In a bench generator the rear fan should pull its air, about 60 m³/h, through the heatsink's channel and not from the cabinet around it, so we need a duct between the two, 500 a year, for indoor use at up to 40 °C. Seen from the heatsink, and measured from the fan's axis and the chassis's surface, the channel spans 39 mm left to 55 mm right and 0 to 50 mm high, and ends 39.5 mm before the fan, whose axis is 58.5 mm high, with a 120 mm square frame and a 115.6 mm opening. The chassis has M4 threads 68 mm to each side, midway between heatsink and fan, and a circuit board overhangs the space at a height of 90 mm, ending 29.5 mm before the fan.

The duct has to grow from a low, off-centre channel to the fan's whole opening in less than 40 mm, and pass under a board on the way. One piece of 2 mm 5052 sheet, laser-cut and folded five times, does this without a forming tool.

The side walls stand 116 mm apart inside, just outside the fan's opening. The front apron rises to 66.5 mm; from there the roof climbs at 55° and reaches 118 mm at the fan, above the opening's top at 58.5 + 57.8 = 116.3 mm. The board overhangs the hood by 9.5 mm. There the roof is 66.5 + 9.5 x tan 55° = 80 mm high, so 10 mm remain.

A window 95 mm wide and 50 high in the apron fits the channel, and the sheet left beside it keeps out most of the cabinet's air. The hood is 38.5 mm long, so it drops in with 0.5 mm at each end. Its ears fold outwards, which keeps the screws out of the air.

The model, in build123d:

```python
"""Air hood. A funnel from the heatsink's tunnel to the fan's whole face, so that this draws through the fins. It also keeps fingers from the blades."""

import math
from build123d import *

DEPTH = 500
END_T = 2.5
END_SET = 3
CORNER_R = 0.6
FAN_AT = (79, 85)
FAN_W = 120
FAN_H = 25
STEEL_T, BEND_R = 2, 2
SINK_AT = (87, 330)
HOOD_GAP, HOOD_KNEE, HOOD_SLOPE, HOOD_EAR, HOOD_PITCH = 0.5, 66.5, 55, 14, 136
TONGUE_END = DEPTH - END_SET - END_T - FAN_H - HOOD_GAP
SINK_W, SINK_L, SINK_H, SINK_BASE, SINK_WALL = 100, 200, 60, 10, 3
CLEAR = {3: 3.4, 4: 4.5, 5: 5.5}
X = Vector(1, 0, 0)
CUT, SIDES = Mode.SUBTRACT, (-1, 1)


def outline(points, plane=Plane.XZ, rounded=()):
    with BuildSketch(plane) as sketch:
        with BuildLine():
            Polyline(*points, close=True)
        make_face()
        for point in rounded:
            fillet(sketch.vertices().sort_by_distance(point)[0], CORNER_R)
    return sketch.sketch


def folded(points, thickness=STEEL_T, radius=BEND_R):
    """The section of bent sheet whose middle runs through the points."""
    with BuildSketch(Plane.XZ) as sketch:
        with BuildLine():
            FilletPolyline(*points, radius=radius + thickness / 2)
        trace(line_width=thickness)
    return sketch.sketch


def pair(pitch, at=(0, 0)):
    return [(at[0] + s * pitch / 2, at[1]) for s in SIDES]


def drill(points, d, start, end):
    """Holes along z in the piece that is being built."""
    with Locations(*[(x, y, (start + end) / 2) for x, y in points]):
        Cylinder(d / 2, abs(end - start), mode=CUT)


HOOD_L = TONGUE_END - SINK_AT[1] - SINK_L / 2 - HOOD_GAP
HOOD_ROOF = Plane(Pos(0, -HOOD_L / 2, HOOD_KNEE) * Rot(HOOD_SLOPE, 0, 0))
FOLD_R = BEND_R + STEEL_T
FOLD_END, ROOF_END = ((HOOD_L + depth * HOOD_ROOF.z_dir.Y) / HOOD_ROOF.y_dir.Y for depth in (FOLD_R, STEEL_T))
HOOD_WALL = [*[HOOD_ROOF.from_local_coords((0, y, -FOLD_R)) for y in (-FOLD_R * math.tan(math.radians(HOOD_SLOPE)), FOLD_END)],
             *[Vector(0, -s * HOOD_L / 2, FOLD_R) for s in SIDES]]
HOOD_WINDOW = (SINK_AT[0] - SINK_W / 2 + SINK_WALL - FAN_AT[0], SINK_H - SINK_BASE)  # the tunnel's upper left corner

half, mid = FAN_W / 2, STEEL_T / 2
with BuildSketch(Plane.YZ) as apron:
    with BuildLine():
        knee, end = (HOOD_ROOF.from_local_coords((0, y, -mid)) for y in (mid * math.tan(math.radians(45 - HOOD_SLOPE / 2)), ROOF_END))
        FilletPolyline((knee.Y, HOOD_GAP), (knee.Y, knee.Z), (end.Y, end.Z), radius=BEND_R + mid)
    trace(line_width=STEEL_T)
with BuildPart() as hood:
    extrude(outline([(p.Y, p.Z) for p in HOOD_WALL], Plane.YZ.offset(half - mid)), mid, both=True)
    extrude(folded([(half - mid, 2 * FOLD_R), (half - mid, mid), (half + HOOD_EAR, mid)]), HOOD_L / 2, both=True)
    with BuildSketch(Plane(HOOD_ROOF.from_local_coords((half - FOLD_R, FOLD_END, -FOLD_R)), X, -HOOD_ROOF.y_dir)):
        Circle(FOLD_R)
        Circle(BEND_R, mode=CUT)
        Rectangle(FOLD_R, FOLD_R, align=Align.MIN, mode=Mode.INTERSECT)
    extrude(amount=FOLD_END - FOLD_R)
    mirror(about=Plane.YZ)
    extrude(apron.sketch, half - FOLD_R, both=True)
    with Locations((HOOD_WINDOW[0], -HOOD_L / 2, 0)):
        Box(half - FOLD_R - HOOD_WINDOW[0], STEEL_T, HOOD_WINDOW[1], align=Align.MIN, mode=CUT)
    drill(pair(HOOD_PITCH), CLEAR[4], 0, STEEL_T)

result = hood.part
```
